- Holds two AA cells side by side in a toy's belly, loaded from below.
- Datum: X forward, Y up, Z to the right from the mid-plane.
- Cells: up to 14.5 mm across and 50.5 mm long, centres at Y 39.5, Z ±7.35. Springs press each with 4 N and need 3.2 mm of length.
- Contacts, 0.4 mm thick, dimpled 0.6 mm, with a 0.3 mm barb on each side edge: two 11 mm wide at the rear, with 3.4 mm tags rising to Y 51.8, and one 25.7 mm wide in front. All span Y 36.6 to 45.5.
- Body halves: slots each side at X -10.1 to 10.1, Y 36.5 to 38.1, out to Z ±19.6.
- Door: closes below Y 36.5; its 2.3 mm screw is at X 26.7.
- Free room: X -36.5 to 30, Z ±16.2 but for the slots, below Y 48.6; ahead of X 24, below Y 45. A fuse on the left tag takes the room behind X -34.9, from Y 43.3 up.
- Indoors; cells may leak.
- 200,000 a year.

Length is set by the stack: 50.5 mm of cell, two 0.4 mm plates, a 0.6 mm dimple and 3.2 mm of spring make 55.1 mm. The bay is 29.8 mm wide for two cells. With 1.2 mm walls its roof stays just under the room's limit.

The box is injection moulded in ABS and drawn upward, and needs no slide: the open side and the contact slots form on the core below, and the screw's pilot, which is widest at its top, on a pin from above.

Contacts push in from below. Their slots narrow from about 0.5 mm at the mouth to 0.32 mm, so a 0.4 mm plate wedges without a fastener. Lips in front keep it in its slot, with a window for the cell's end. Two slots through the roof let the tags out for soldering.

A lug 20 mm long on each side drops into the body's slots, and is trapped as the body closes. In front, a ribbed boss 8 mm high takes the door's screw, so the door pulls on the box that carries the cells.

CAD program (CadQuery, mm):

```python
"""Battery box. Holds two AA cells side by side; the contacts wedge into T-slots and their barbs bite into the sides."""

import math
import cadquery as cq

DRAFT, FIT_DRAFT = 0.75, 0.6  # degrees, on bosses and ribs, and on faces that fit
TIGHT = 0.04  # a contact slot's blind end is narrower than the plate by so much on each side
PILOT_D = 1.9
SCREW_LENGTH = 8
BOSS_D = 5
CELL_Z = 7.35
BAY_X, BAY_HALF, BAY_TOP, BOX_WALL = (-33.3, 21.8), 14.9, 47, 1.2
BOX_LUG = (-10, 10, 19.5, 1.4)  # from and to along X, reach, thickness
DOOR_TOP = 36.5
CONTACT_THICK = 0.4
CONTACT_WIDTH = 11
CONTACT_Y = (DOOR_TOP + 0.1, 45.5)
TAG_WIDTH = 3.4
TAG_TOP = 51.8
DOOR_SCREW = 26.7

UPWARD = cq.Plane(origin=(0, 0, 0), xDir=(1, 0, 0), normal=(0, 1, 0))  # a sketch's X is forward and its Z up


def post(at, d, z0, z1, flare):
    """A round post along UPWARD's Z, d across at z0. It widens toward z1 by flare (degrees)."""
    high = abs(z1 - z0)
    return cq.Workplane(
        obj=cq.Solid.makeCone(
            d / 2,
            d / 2 + high * math.tan(math.radians(flare)),
            high,
            UPWARD.toWorldCoords((*at, z0)),
            UPWARD.zDir * (z1 - z0),
        )
    )


def block(x0, x1, y0, y1, z0, z1, flare):
    """A block on UPWARD with these sides at z0. It widens toward z1 by flare (degrees)."""
    g = abs(z1 - z0) * math.tan(math.radians(flare))
    return (
        cq.Workplane(UPWARD)
        .workplane(offset=z0)
        .center((x0 + x1) / 2, (y0 + y1) / 2)
        .rect(x1 - x0, y1 - y0)
        .workplane(offset=z1 - z0)
        .rect(x1 - x0 + 2 * g, y1 - y0 + 2 * g)
        .loft(ruled=True)
    )


def pilot(at, z0, z1):
    """A cored hole for a tapping screw, PILOT_D across at z0 and narrower toward z1."""
    return post(at, PILOT_D, z0, z1, -FIT_DRAFT)


def bay_body(grow):
    """The cells' room, grown by so much."""
    return (
        cq.Workplane(UPWARD)
        .workplane(offset=DOOR_TOP + 0.1)
        .center(sum(BAY_X) / 2, 0)
        .rect(BAY_X[1] - BAY_X[0] + 2 * grow, 2 * (BAY_HALF + grow))
        .extrude(BAY_TOP + grow - DOOR_TOP - 0.1, taper=FIT_DRAFT)
        .edges("|X")
        .edges(">Y")
        .fillet(3 + grow)
    )


def tag_slots():
    return [
        block(BAY_X[0], BAY_X[0] + 1.1, z - TAG_WIDTH / 2 - 0.2, z + TAG_WIDTH / 2 + 0.2, TAG_TOP, DOOR_TOP, FIT_DRAFT)
        for z in (CELL_Z, -CELL_Z)
    ]


rim, (lug0, lug1, lug_reach, lug_thick) = DOOR_TOP + 0.1, BOX_LUG
slots = [(BAY_X[0], z, CONTACT_WIDTH) for z in (CELL_Z, -CELL_Z)] + [(BAY_X[1] - CONTACT_THICK, 0, 2 * CELL_Z + CONTACT_WIDTH)]

box = (
    bay_body(BOX_WALL)
    .union(block(lug0, lug1, -lug_reach, lug_reach, rim, rim + lug_thick, 0))
    .union(post((DOOR_SCREW, 0), BOSS_D, rim, rim + SCREW_LENGTH, -DRAFT))
    .union(block(BAY_X[1] + 0.5, DOOR_SCREW, -0.7, 0.7, rim, rim + SCREW_LENGTH - 1, -DRAFT))
    .cut(bay_body(0).intersect(block(BAY_X[0] + 1.5, BAY_X[1] - 1.5, -20, 20, rim, 50, -FIT_DRAFT)))
)
for z in (CELL_Z, -CELL_Z):
    box = box.cut(block(BAY_X[0] + 0.2, BAY_X[1] - 0.2, z - 4.3, z + 4.3, rim, BAY_TOP - 0.3, -FIT_DRAFT))
for x, z, wide in slots:
    box = box.cut(
        block(x + TIGHT, x + CONTACT_THICK - TIGHT, z - wide / 2 - 0.1, z + wide / 2 + 0.1, CONTACT_Y[1], rim, FIT_DRAFT)
    )
for tool in [*tag_slots(), pilot((DOOR_SCREW, 0), rim + SCREW_LENGTH, rim)]:
    box = box.cut(tool)

result = box
```
